In a turntable's arm lift, a thin platform is carried by one vertical rod. This piece joins them, and lets the workshop set the platform's height.

- Rod: 4.97 mm in diameter, smooth.
- Platform: 3 mm acrylic with an 8.2 mm hole. Nothing may stand out below it.
- The height must be adjustable on the rod and lock with a small hex key from the side.
- The platform reaches 52 mm sideways from the rod and should not droop there by more than 0.3 mm through play.
- The rod ends 9 mm above the platform's underside.
- The moving arm passes 11.7 mm from the rod's axis.
- Load: 0.15 N from the arm, or 8 N if a finger presses on the arm's end.

Quantity: 400 a year. It is seen through clear parts.

Droop at the platform's end depends on how long the bore is. This piece therefore has a spigot that goes down through the platform, flush with its underside, and a collar above. Together they give 8 mm of bore. With a 5 mm bore on the 4.97 mm rod, the play at 52 mm is 0.03 × 52 / 8 = 0.2 mm. The platform's own 3 mm would allow 0.52 mm.

The spigot is 8 mm across for the 8.2 mm hole and is bonded in. The platform hangs from this bond, as the collar lies above it. The collar's 11 mm shoulder only sets the platform square, and stays 6 mm from the moving arm.

An M3 set screw goes through the collar's 3 mm wall at half its 5 mm height, above the acrylic, and clamps at any height. The piece is turned from aluminium 6061, reamed, tapped in a jig and anodised black.

The part in FreeCAD (millimetres):

```python
"""Platform collar; z = 0 is its shoulder, on the platform's top face, 3 above the platform's underside."""

import FreeCAD as App
import Part
from FreeCAD import Vector

CAP_BORE = 5
COLLAR, COLLAR_SPIGOT = (11, 5), 8  # its set screw sets the platform's height on the rod, 1.3 each way
PLATE_T = 3

d, high = COLLAR
collar = Part.makeCylinder(d / 2, high)
spigot = Part.makeCylinder(COLLAR_SPIGOT / 2, PLATE_T, Vector(0, 0, -PLATE_T))
collar = collar.fuse(spigot)

# the outer rims of the top and the underside
rims = [
    e for e in collar.Edges
    if abs(e.CenterOfMass.z - high) < 1e-4 or abs(e.CenterOfMass.z + PLATE_T) < 1e-4
]
collar = collar.makeChamfer(0.3, rims)

bore = Part.makeCylinder(CAP_BORE / 2, high + PLATE_T + 2, Vector(0, 0, -PLATE_T - 1))
collar = collar.cut(bore)

# an M3 set screw's hole from +x, threaded to the axis
cross_hole = Part.makeCylinder(3 / 2, d, Vector(0, 0, high / 2), Vector(1, 0, 0))

result = collar.cut(cross_hole)
Part.show(result)
```
